- Closes the end of a bridge's wheel box and carries what meets the runway's end stop.
- Datum: the axle line, on the box's middle.
- The box's two side walls have their outer faces 300 mm apart and run from 200 mm below the datum to 300 mm above.
- A wheel, 550 mm over its flanges and 130 mm wide, runs in the middle of the box, its axle 300 mm behind the walls' ends. The box is open below it.
- A crane buffer, 250 mm in diameter and good for 8.6 kJ, sits on the datum by an M24 stud 20 mm long.
- A barrel sensor, M30 × 1.5 with a thin nut 36 mm across flats, looks past the buffer at the stop.
- The stop plate is 340 mm wide, from 290 mm below the datum to 180 mm above.
- Eight are needed a year.

One laser-cut S355 plate, 300 × 500 × 20 mm, covers both walls and is welded round them. Its thickness matches the buffer's 20 mm stud, so an M24 thread straight through the plate takes it whole and no nut is needed inside the box, where the wheel's flanges pass 25 mm behind the plate.

The buffer's thread lies on the axle line, where the buffer's whole front meets the stop plate. The sensor's thread is 100 mm to one side and 150 mm up. That is 180 mm from the buffer's axis, which leaves about 34 mm between the buffer and the corners of the sensor's nut. It is also 30 mm inside the stop plate's top edge and 70 mm inside its side, so the sensor always has a target.

The M30 × 1.5 thread lets the sensor be set in depth and locked with its nut.

CAD program (FreeCAD, mm):

```python
"""End truck end."""

import FreeCAD as App
import Part
from FreeCAD import Vector

M24 = 24
M30 = 30
TRUCK_W = 300
TRUCK_T = 20
END_SENSOR_AT = (-100, 150)
END_TRUCK_LOW = -200
END_TRUCK_HIGH = 300

low = END_TRUCK_LOW
high = END_TRUCK_HIGH

plate = Part.makeBox(TRUCK_W, high - low, TRUCK_T, Vector(-TRUCK_W / 2, low, 0))
buffer_hole = Part.makeCylinder(M24 / 2, TRUCK_T + 2, Vector(0, 0, -1))
sensor_hole = Part.makeCylinder(M30 / 2, TRUCK_T + 2, Vector(*END_SENSOR_AT, -1))

result = plate.cut([buffer_hole, sensor_hole])
Part.show(result)
```
